This wall closes the motor space of a joint actuator and locates its shaft. Distances run forward from the housing's rear face, and angles anticlockwise as seen from behind.

- Housing: 94 mm bore. On a 102 mm circle it has eight M3 threads from 0°, and a 3 mm dowel at 22.5° that stands 6 mm out. Four screws, from 45°, also hold the next piece.
- Behind: that piece seats 4 mm behind the housing, with an 87.97 x 1.5 mm pilot. Both pass through a 111 mm arm bore.
- Bearing: 25 x 37 x 7, from 5.5 to 12.5 mm, held both ways. Thrust reaches 241 N, plus 170 N preload.
- Brake: 74 mm outside, 50 mm bore, seating at 8 mm; three M3 threads on 69 mm, from 60°.
- Encoder head: seats at 4 mm, M2 holes on 55 mm at -40° and 12°.
- Motor leads pass outside the brake, between 240° and 300°. The largest plug is 4.6 x 11.8 mm.
- Yearly: 800.

Bearing, brake and housing must share one axis, so their seats are all turned in one chucking, from 6061-T6.

The 93.96 mm spigot has 0.04 mm of play: it centres the shaft but still slides in with the whole rotor attached. A 110.8 mm band, 4 mm thick, seats on the housing and passes the arm's bore.

The bearing lies in a hub whose 49.97 mm outside centres the brake. A 1.5 mm lip behind and a snap ring in front hold it both ways. At 411 N the lip's shear is 411 / (π × 37 × 1.5) = 2.4 MPa. Its 33 mm bore leaves the inner ring free.

The wall is 4 mm thick. One curved slot, 6 mm wide, lets the leads' plugs through outside the brake, and tumbling rounds its edges for the leads. An 88 mm recess behind takes the encoder and centres the next piece. Four screws are countersunk, so the wall holds by itself during service.

CAD program (OpenSCAD, mm):

```openscad
// Partition. It closes the motor space, and holds the rear bearing, the brake and the motor's encoder head.
//
// z = 0 is the hub's front end and z runs rearward, so the housing's rear face lies at z = 15.5.
// BARREL_END and the sizes that end in _AT are stations: distances rearward along the actuator, in which that face is at 97.

$fn = 96;
BODY_FN = 360;
eps = 0.01;

PILOT = 0.03;  // play of a spigot, taken off the shaft
CLOCKING = 0.1;  // play round a dowel that only clocks a piece, which its spigot centres
SLIDE = 0.04;  // play of the spigot in the housing's bore, JS6/js6
EDGE = 0.3;  // broken edge
LEAD = 0.5;  // lead-in chamfer
CLEAR_M3 = 3.4;
SUNK_HEAD = 2.24;  // head diameter over thread diameter
SINK = 0.05;  // countersunk heads lie this far under the face
BODY_D = 111;  // the housing's outside, which is the pilot for the arm's H7 bore
BAND_D = BODY_D - 0.2;  // the band passes freely through that bore
BAND_L = 4;
BARREL_END = 97;

// Angles evenly spaced round the axis.
function spaced(count, first = 0) = [for (k = [0 : count - 1]) first + 360 * k / count];

RING_PCD = 102;
PARTITION_ANGLES = spaced(4);
CARRIER_ANGLES = spaced(4, 45);
REAR_PIN_ANGLES = [22.5];
BRAKE_PCD = 69;
BRAKE_ANGLES = spaced(3, 60);
B6805 = [25, 37, 7];
REAR_BEARING_AT = 84.5;
LIP_BORE = 33;  // of the lip behind the bearing
SNAP_GROOVE_D = 38;
SNAP_GROOVE_L = 1.6;
BRAKE_BORE = 50;
BRAKE_AT = 72;
END_PLATE_L = 2;
DISC_L = 3;
ARMATURE_L = 2.5;
MAGNET_L = 9.5;
ARMATURE_AT = BRAKE_AT + END_PLATE_L + DISC_L;
MAGNET_AT = ARMATURE_AT + ARMATURE_L;
WALL_AT = MAGNET_AT + MAGNET_L;  // front face of the partition's wall
BARREL_BORE = 94;
PARTITION_AT = 81.5;
WALL_L = 4;
RECESS_D = 88;
HEAD_PCD = 55;
HEAD_SCREW_ANGLE = 26;
MOTOR_HEAD_ANGLE = -14;
MOTOR_HUB_AT = REAR_BEARING_AT + B6805[2];
WAY_R = 39.5;  // the leads' radius
WAY_W = 6;  // the slots let the plugs through
PARTITION_WAY_R = WAY_R + 1;
BRAKE_WAY = [240, 255];
PHASE_WAY = [285, 300];
MOTOR_WAY = [BRAKE_WAY[0], PHASE_WAY[1]];

function polar(radius, angle) = radius * [cos(angle), sin(angle)];

function toward(p, q, distance) = p + (q - p) * distance / norm(q - p);

// The [radius, z] points of a half section given as [diameter, z] or [diameter, z, chamfer] corners.
function outline(corners) =
    let (n = len(corners), points = [for (c = corners) [c[0] / 2, c[1]]])
    [for (k = [0 : n - 1])
        let (p = points[k], c = corners[k])
        for (q = len(c) == 2 ? [p] : [
            toward(p, points[(k + n - 1) % n], c[2]),
            toward(p, points[(k + 1) % n], c[2])
        ]) q];

// Like through holes on a pitch circle, drilled forward from the face at z.
// mouth: diameter of the 90 degree chamfer or countersink
module holes(d, circle, angles, z, depth, mouth = 0) {
    m = max(d, mouth);
    for (a = angles)
        translate([each polar(circle / 2, a), z])
            rotate_extrude()
                polygon([
                    [0, -depth - eps], [d / 2, -depth - eps], [d / 2, -(m - d) / 2],
                    [m / 2 + eps, eps], [0, eps]
                ]);
}

function sunk_mouth(size) = SUNK_HEAD * size + 2 * SINK;

// A curved slot for leads.
module cable_way(radius, start, end) {
    polygon([
        for (a = [start + 2 : 2 : end - 2]) polar(radius + WAY_W / 2, a),
        for (t = [0 : 5 : 180]) polar(radius, end) + polar(WAY_W / 2, end + t),
        for (a = [end - 2 : -2 : start + 2]) polar(radius - WAY_W / 2, a),
        for (t = [180 : 5 : 360]) polar(radius, start) + polar(WAY_W / 2, start + t)
    ]);
}

function head_angles(middle) = [middle - HEAD_SCREW_ANGLE, middle + HEAD_SCREW_ANGLE];

PARTITION_WALL = WALL_AT - PARTITION_AT;
PARTITION_L = BARREL_END + BAND_L - PARTITION_AT;
SNAP_GROOVE_AT = REAR_BEARING_AT - SNAP_GROOVE_L;
PARTITION = [
    [B6805[1], PARTITION_AT, LEAD],
    [BRAKE_BORE - PILOT, PARTITION_AT, LEAD],
    [BRAKE_BORE - PILOT, WALL_AT],
    [BARREL_BORE - SLIDE, WALL_AT, LEAD],
    [BARREL_BORE - SLIDE, BARREL_END],
    [BAND_D, BARREL_END, EDGE],
    [BAND_D, BARREL_END + BAND_L, EDGE],
    [RECESS_D, BARREL_END + BAND_L, LEAD],
    [RECESS_D, WALL_AT + WALL_L],
    [LIP_BORE, WALL_AT + WALL_L, EDGE],
    [LIP_BORE, MOTOR_HUB_AT],
    [B6805[1], MOTOR_HUB_AT],
    [B6805[1], REAR_BEARING_AT],
    [SNAP_GROOVE_D, REAR_BEARING_AT],
    [SNAP_GROOVE_D, SNAP_GROOVE_AT],
    [B6805[1], SNAP_GROOVE_AT]
];

module partition_holes() {
    // countersunk M3 screws
    holes(CLEAR_M3, RING_PCD, PARTITION_ANGLES, PARTITION_L, BAND_L, mouth = sunk_mouth(3));
    // M3 clearance
    holes(CLEAR_M3, RING_PCD, CARRIER_ANGLES, PARTITION_L, BAND_L);
    // clocking dowel
    holes(3 + CLOCKING, RING_PCD, REAR_PIN_ANGLES, PARTITION_L, BAND_L, mouth = 3 + CLOCKING + 2 * EDGE);
    // brake screws
    holes(CLEAR_M3, BRAKE_PCD, BRAKE_ANGLES, PARTITION_WALL + WALL_L, WALL_L);
    // tapped M2 for the encoder head
    holes(2, HEAD_PCD, head_angles(MOTOR_HEAD_ANGLE), PARTITION_WALL + WALL_L, WALL_L, mouth = 2 + 0.2);
}

difference() {
    rotate_extrude($fn = BODY_FN)
        translate([0, -PARTITION_AT])
            polygon(outline(PARTITION));
    translate([0, 0, PARTITION_WALL - eps])
        linear_extrude(WALL_L + 2 * eps)
            cable_way(PARTITION_WAY_R, MOTOR_WAY[0], MOTOR_WAY[1]);
    partition_holes();
}
```
